- Fixed arm on a walking robot's front foot. It carries one side of the swinging arm that places lattice cells; a servo drives the other side.
- Datum: foot centre at the sole, x ahead, y left, z up.
- Bearing: 12 x 18 x 4 mm, axis along y at x = 50.8, z = 0, from y = 22 to 26, fitted from the y = 22 side.
- Foot plate: top at z = 1.6. 3.3 mm holes for thread-forming screws 2.9 x 9.5 mm at (12.0, 19.1) and (19.1, 12.0); 2.6 mm peg holes at (7.8, 23.3) and (23.3, 7.8).
- A guide tab, with its top at z = 3.1, lies between plate and bearing, square to the line at 45 degrees between ahead and left. Its two screw bosses, 8.5 mm long on that line's heading and 5.5 mm wide, stand round (11.3, 32.5) and (32.5, 11.3) and reach z = 6.3. Under the sole its blade leans out by 35 degrees from upright: its outer face runs from 37.9 mm off the foot's centre at z = -1.5, and its tip is at z = -19.5.
- The lattice leaves 15.5 mm free around the bearing's axis.
- Load: up to 20 N vertically at the bearing when a cell is peeled off.
- Six a year; dry indoor use.

The bearing hangs level with the sole, so the arm has to leave the plate, cross the guide tab and come down to the ring. Its web runs at z = 3.6, 0.5 mm over the tab, and is 5 mm thick. Where it leaves the mounting block it is 7.7 mm high. There 20 N on a 29 mm lever gives 20 × 29 × 6 / (5 × 7.7²), about 12 MPa, which PA12 takes easily.

The ring is 23 mm outside, 4 mm clear of the lattice and 2.6 mm clear of the guide tab's blade. Sintering makes the whole piece without tools, and only the seat is bored afterwards, 0.08 mm under the bearing's size. A 1 mm lip stops the bearing on the far side.

The block stands at 45 degrees to the web, as the plate's holes do. Two pegs place it, and two thread-forming screws from below hold it.

CAD program (CadQuery, mm):

```python
"""Bearing arm."""

import math
import cadquery as cq

PITCH = 101.6
NODE = PITCH / 2  # from the foot's centre ahead to the bearing's axis: half the lattice's pitch
FRONT_FOOT_TURN = -135
PILOT_29 = 2.35
PEG_D = 2.5
PEG_H = 1.4
LEAD_IN = 0.4
PRESS = 0.08  # interference of the bearing in its seat, on the diameter
PLATE_T = 1.6
RING_WAY = 180
MOUNT_IN, MOUNT_AT, MOUNT_BAR, MOUNT_OUT, MOUNT_W, MOUNT_TOP = 17.6, 22, 26.4, 31, 23, 11.5
MOUNT_SCREWS = [(MOUNT_AT, y) for y in (-5, 5)]
MOUNT_PEGS = [(MOUNT_AT, y) for y in (-11, 11)]
RING_LIP = 1
SMALL_D = 18
SMALL_W = 4
SMALL_Y = 22
SMALL_RING_D = 23


def polar(r, degrees):
    return r * math.cos(math.radians(degrees)), r * math.sin(math.radians(degrees))


def on_foot():
    """The top of the front foot's plate, with x along the mount's way."""
    x_dir = (*polar(1, RING_WAY + FRONT_FOOT_TURN), 0)
    return cq.Workplane(cq.Plane(origin=(0, 0, PLATE_T), xDir=x_dir, normal=(0, 0, 1)))


def block(x0, x1, y0, y1):
    """A block on the plate between its limits, with rounded corners."""
    return (
        on_foot()
        .moveTo((x0 + x1) / 2, (y0 + y1) / 2)
        .rect(x1 - x0, y1 - y0)
        .extrude(MOUNT_TOP - PLATE_T)
        .edges("|Z")
        .fillet(2)
    )


def mount_foot():
    """The block by which a mount stands on the front foot's plate, with a peg at each end."""
    (_, first), (_, last) = MOUNT_PEGS
    pegs = (
        on_foot()
        .pushPoints(MOUNT_PEGS)
        .circle(PEG_D / 2)
        .extrude(-PEG_H)
        .faces("<Z")
        .edges()
        .chamfer(LEAD_IN)
    )
    return (
        block(MOUNT_IN, MOUNT_OUT, -MOUNT_W / 2, MOUNT_W / 2)
        .union(block(MOUNT_IN, MOUNT_BAR, first - PEG_D, last + PEG_D))
        .union(pegs)
    )


ring = (
    cq.Workplane("XZ", origin=(NODE, SMALL_Y, 0))
    .circle(SMALL_RING_D / 2)
    .extrude(-SMALL_W - RING_LIP)
)
bar = (
    cq.Workplane("XZ", origin=(0, SMALL_Y, 0))
    .polyline([(13, 3.6), (NODE, 3.6), (NODE, SMALL_RING_D / 2 - 1), (13, MOUNT_TOP)])
    .close()
    .extrude(-SMALL_W - RING_LIP)
)

# the bearing's seat with a chamfered mouth, and the opening in the lip behind it
seat_r = (SMALL_D - PRESS) / 2
lip_r = SMALL_D / 2 - 1
seat = (
    cq.Workplane("XY", origin=(NODE, SMALL_Y, 0))
    .polyline([
        (0, 0),
        (seat_r + LEAD_IN, 0),
        (seat_r, LEAD_IN),
        (seat_r, SMALL_W),
        (lip_r, SMALL_W),
        (lip_r, SMALL_W + RING_LIP),
        (0, SMALL_W + RING_LIP),
    ])
    .close()
    .revolve(360, (0, 0, 0), (0, 1, 0))
)

screws = (
    on_foot()
    .pushPoints(MOUNT_SCREWS)
    .circle(PILOT_29 / 2)
    .extrude(MOUNT_TOP - PLATE_T - 1.2)
)

result = ring.union(bar).union(mount_foot()).cut(seat).cut(screws)
```
